In a pump for cream and custard, two identical rotors turn against each other without touching. Gears outside the pump keep them in step. The shafts are 50 mm apart, and each rotor has a chamber 66.9 mm across and 47 mm deep. From the rear, the shaft offers a 24 mm land with an O-ring, then a 16 mm seat with a 5 mm wide, 20 mm long key; both keys point the same way along the line of the shafts. The land ends 6.75 mm in front of the chamber's rear wall, and the seat ends 27.7 mm further on. A 0.5 mm shim sits on the land's end. A screwed cap, 24 mm across with its own O-ring and a 13 mm hexagon, 11.5 mm high in all, clamps the rotor from the front. Pressure reaches 6 bar and total torque 13 N m. Rotors come off daily for washing; 120 are needed a year.

Three lobes let one part serve both shafts. With both keys pointing the same way, a lobe on one side always faces a hollow on the other.

The lobe tips are at 33.1 mm and the hollows at 16.6 mm radius. Together that is 49.7 mm, so 0.3 mm stays free on 50 mm centres, and 0.35 mm at the chamber wall. Stainless 316 suits the fillings but seizes when it rubs on itself, so these gaps matter more than a little slip. The length of 46.5 mm leaves 0.25 mm at each end. Lobes and hollows are tangent arcs, with no corner for cream to stay in.

The keyway would trap food, so both ends of the hub are sealed off. A 24 mm recess, 12 mm deep, sinks the cap below the front face; a 7 mm deep one behind takes the land and shim. About 4.5 mm of wall remains under the hollows. The keyway points into a lobe, where metal is thickest.

Lobes, bore and front recess are milled in one holding, so they run true to each other.

The model, in build123d:

```python
"""Rotor."""

import math
from functools import cache
from build123d import *

KEYS = {8: (3, 1.8, 1.4), 10: (3, 1.8, 1.4), 14: (5, 3, 2.3), 16: (5, 3, 2.3), 18: (6, 3.5, 2.8), 19: (6, 3.5, 2.8),
        20: (6, 3.5, 2.8), 25: (8, 4, 3.3)}  # DIN 6885 by shaft: width, depth in the shaft, depth in the hub
LEAD_IN = 0.5  # chamfer at the mouth of a seat
BODY_L = 58
BODY_BACK = 11
ROTOR_TIP, ROTOR_ROOT, ROTOR_LOBE, ROTOR_BORE = 33.1, 16.6, 12.3, 16  # the rotors sweep 0.14 litre a turn
LAND_D, ROTOR_RECESS, ROTOR_SOCKET = 24, 12, 7
END_GAP = 0.25
ROTOR_L = BODY_L - BODY_BACK - 2 * END_GAP
UP, DOWN = ((0, 0, 1), (1, 0, 0)), ((0, 0, -1), (1, 0, 0))
ON_BASE, UNDER = (Align.CENTER, Align.CENTER, Align.MIN), (Align.CENTER, Align.CENTER, Align.MAX)
CUT = Mode.SUBTRACT


def at(x=0, y=0, z=0, way=UP, turn=0):
    """A place whose own z points that way, turned about it."""
    return Plane((x, y, z), x_dir=way[1], z_dir=way[0]).location * Rot(0, 0, turn)


def polar(r, angle):
    return r * math.cos(math.radians(angle)), r * math.sin(math.radians(angle))


def outline(points):
    """A sketch through corners (x, y) or (x, y, radius)."""
    ends = []
    for before, here, after in zip([points[-1], *points], points, [*points[1:], points[0]]):
        p, r = Vector(*here[:2]), here[2] if len(here) > 2 else 0
        a, b = (Vector(*before[:2]) - p).normalized(), (Vector(*after[:2]) - p).normalized()
        half = math.radians(a.get_angle(b)) / 2
        leg = r / math.tan(half)
        ends.append((p + a * leg, p + (a + b).normalized() * (r / math.sin(half) - r) if r else None, p + b * leg))
    edges = []
    for (start, mid, end), following in zip(ends, [*ends[1:], ends[0]]):
        if mid is not None:
            edges.append(Edge.make_three_point_arc(start, mid, end))
        if (following[0] - end).length > 1e-6:
            edges.append(Edge.make_line(end, following[0]))
    face = Face(Wire(edges))
    return face if face.normal_at().Z > 0 else -face


def oblong(x0, x1, y0, y1, r=0):
    return outline([(x0, y0, r), (x1, y0, r), (x1, y1, r), (x0, y1, r)])


def boss(d, z0, z1, place=None, mode=Mode.ADD):
    """A cylinder along the place's z."""
    with Locations((place or Location()) * Pos(0, 0, z0)):
        Cylinder(d / 2, z1 - z0, align=ON_BASE, mode=mode)


def holes(places, d, depth):
    """Plain holes, from each place down its z."""
    with Locations(*places):
        Cylinder(d / 2, depth, align=UNDER, mode=CUT)


def led_in(places, d, c=LEAD_IN):
    """A 45 degree chamfer at the mouths of holes."""
    with Locations(*[p * at(way=DOWN) for p in places]):
        Cone(d / 2 + c, d / 2, c, align=ON_BASE, mode=CUT)


def seats(places, d, depth):
    """Bores with a lead-in."""
    holes(places, d, depth)
    led_in(places, d)


def keyway(d, z0, z1, r=0):
    """A hub's bore and its keyway toward +x; a hub that is hardened has round corners there."""
    width, _, depth = KEYS[d]
    boss(d, z0, z1, mode=CUT)
    extrude(Pos(0, 0, z0) * oblong(0, d / 2 + depth, -width / 2, width / 2, r), z1 - z0, mode=CUT)


def rotor_outline():
    """Three lobes and three hollows, all tangent arcs; one lobe points to +x."""
    a, k = ROTOR_TIP - ROTOR_LOBE, ROTOR_LOBE - ROTOR_ROOT
    b = (a * a - k * k) / (a + 2 * k)
    lobe, hollow = Vector(a, 0), Vector(*polar(b, 60))
    meet = lobe + (hollow - lobe).normalized() * ROTOR_LOBE
    r, angle = meet.length, math.degrees(math.atan2(meet.Y, meet.X))
    edges = []
    for turn in (0, 120, 240):
        edges.append(Edge.make_three_point_arc(polar(r, turn - angle), polar(ROTOR_TIP, turn), polar(r, turn + angle)))
        edges.append(Edge.make_three_point_arc(polar(r, turn + angle), polar(ROTOR_ROOT, turn + 60), polar(r, turn + 120 - angle)))
    return Face(Wire(edges))


@cache
def make_rotor():
    with BuildPart() as rotor:
        extrude(rotor_outline(), ROTOR_L)
        keyway(ROTOR_BORE, 0, ROTOR_L)
        seats([at(z=ROTOR_L)], LAND_D, ROTOR_RECESS)
        seats([at(way=DOWN)], LAND_D, ROTOR_SOCKET)
    return rotor.part


result = make_rotor()
```
